The tilting head of a router has a hollow arm with a drive inside. Its open side face needs a cover, with room for the cables and hoses that loop there.

Datum: drive axis on the arm's face; z up, x across.
- Arm outline: a 102 mm radius round the axis, sides leaning in 2.5°, and a flat top at z 277 with rounded shoulders. Its rim is 11 mm wide.
- M4 threads, 10 mm deep, at (0, −96.5), (±96.2, 10), (±91.4, 120) and (±86.5, 230).
- The lines stand up to 86 mm out from the face within 50 mm of x 0, and up to 65 mm out beyond that, as far as x ±80.
- The head works close beside moulds, so corners should be cut back wherever the lines allow.
- No machine load; knocks, chips and dust.
- It is removed for service. 12 a year.

A domed shell with seven screw bosses would need a costly mould, and twelve a year won't pay for one. It is sintered in PA12 powder, which needs no tool or draft and takes knocks.

The cover is 92 mm deep with a 3 mm end wall, leaving 89 mm inside for lines that need 86. Only the middle needs that depth. The outline therefore draws in as it goes out: 2 mm at 34 mm, 8 mm at 66 mm, 18 mm at 84 mm and 32 mm at the end. That cuts back the corners that would meet a mould first.

At the face it follows the arm's outline, with slightly rounder shoulders. Columns 15 mm across stand behind the screws and merge into the wall. Each head sits in an open pocket, 8 mm from the face, so an M4 × 16 screw has 8 mm in the arm and a driver reaches it straight from outside.

The part in build123d (millimetres):

```python
"""Arm cover. The origin is the brief's, but here y runs across and the cover stands out from the arm's face toward -x; z is up. The A axis is the drive axis."""

from math import cos, radians, sin
from build123d import *

RIGHT = (1, 0, 0)
REAR = (0, 1, 0)
UP = (0, 0, 1)
SIDES = (-1, 1)
CLEAR = {3: 3.4, 4: 4.5, 5: 5.5, 6: 6.6, 8: 9, 10: 11, 12: 13.5, 16: 17.5}  # ISO 273 medium
RAM_Z = 1300
WAVE_WALL = 16
OUTPUT_Z = -22
SPIGOT = 3
COLLAR_H = 50
C_DRIVE_Z = RAM_Z - COLLAR_H + WAVE_WALL
A_Z = 970
ARM_TOP = C_DRIVE_Z + OUTPUT_Z + SPIGOT - A_Z
ARM_R = 102
ARM_RIM = 11
ARM_CORNER = 26
ARM_TAPER = 2.5
ARM_COVER_D, ARM_COVER_WALL, ARM_COVER_SEAT = 92, 3, 8


def at(x=0, y=0, z=0, up=UP, along=None):
    """A place whose own z points along up and whose own x points along along."""
    return Location(Plane((x, y, z), x_dir=along or (REAR if abs(up[0]) == 1 else RIGHT), z_dir=up))


def arm_half(z, inset):
    """Half the width of the head's arm, z above the A axis."""
    return (ARM_R - inset - z * sin(radians(ARM_TAPER))) / cos(radians(ARM_TAPER))


ARM_COVER_SCREWS = [(0, ARM_RIM / 2 - ARM_R)] + [(s * arm_half(z, ARM_RIM / 2), z) for s in SIDES for z in (10, 120, 230)]


def holes(d, depth, mouths, face=UP):
    """Holes that start at mouths, on a face that looks along face."""
    with Locations(*[at(*m, up=face) for m in mouths]):
        Cylinder(d / 2, depth, align=(Align.CENTER, Align.CENTER, Align.MAX), mode=Mode.SUBTRACT)


def slots(length, width, centres, turn=0):
    with BuildSketch(mode=Mode.PRIVATE) as sketch:
        with Locations(*centres):
            SlotOverall(length, width, rotation=turn)
    return sketch.sketch


def arm_section(x, inset, crown=0):
    """The arm across the A axis: round about the axis, and tapering to rounded shoulders at the top."""
    r, top = ARM_R - inset, ARM_TOP + crown - inset
    y, z, half = r * cos(radians(ARM_TAPER)), r * sin(radians(ARM_TAPER)), arm_half(top, inset)
    with BuildSketch(Plane.YZ.offset(x), mode=Mode.PRIVATE) as sketch:
        with BuildLine():
            FilletPolyline((y, z), (half, top), (-half, top), (-y, z), radius=max(ARM_CORNER - inset, 12))
            ThreePointArc((-y, z), (0, -r), (y, z))
        make_face()
    return sketch.sketch


with BuildPart() as part:
    rows = [(0, 0), (34, 2), (66, 8), (84, 18), (ARM_COVER_D, 32)]
    loft([arm_section(-x, inset) for x, inset in rows])
    with BuildPart(mode=Mode.SUBTRACT):
        loft([arm_section(-min(x, ARM_COVER_D - ARM_COVER_WALL), inset + ARM_COVER_WALL + x / 40) for x, inset in [(-1, 0)] + rows[1:3] + [(82, 18), rows[4]]])
        holes(15, ARM_COVER_D + 1, [(1, y, z) for y, z in ARM_COVER_SCREWS], RIGHT)
    holes(CLEAR[4], ARM_COVER_SEAT, [(0, y, z) for y, z in ARM_COVER_SCREWS], RIGHT)
    for y, z in ARM_COVER_SCREWS:
        scallop = slots(21, 9, [(y + 6 * (y > 0) - 6 * (y < 0), z - 6 * (y == 0))], 0 if y else 90)
        extrude(Plane.YZ.offset(-ARM_COVER_SEAT) * scallop, -ARM_COVER_D, mode=Mode.SUBTRACT)

result = part.part
```
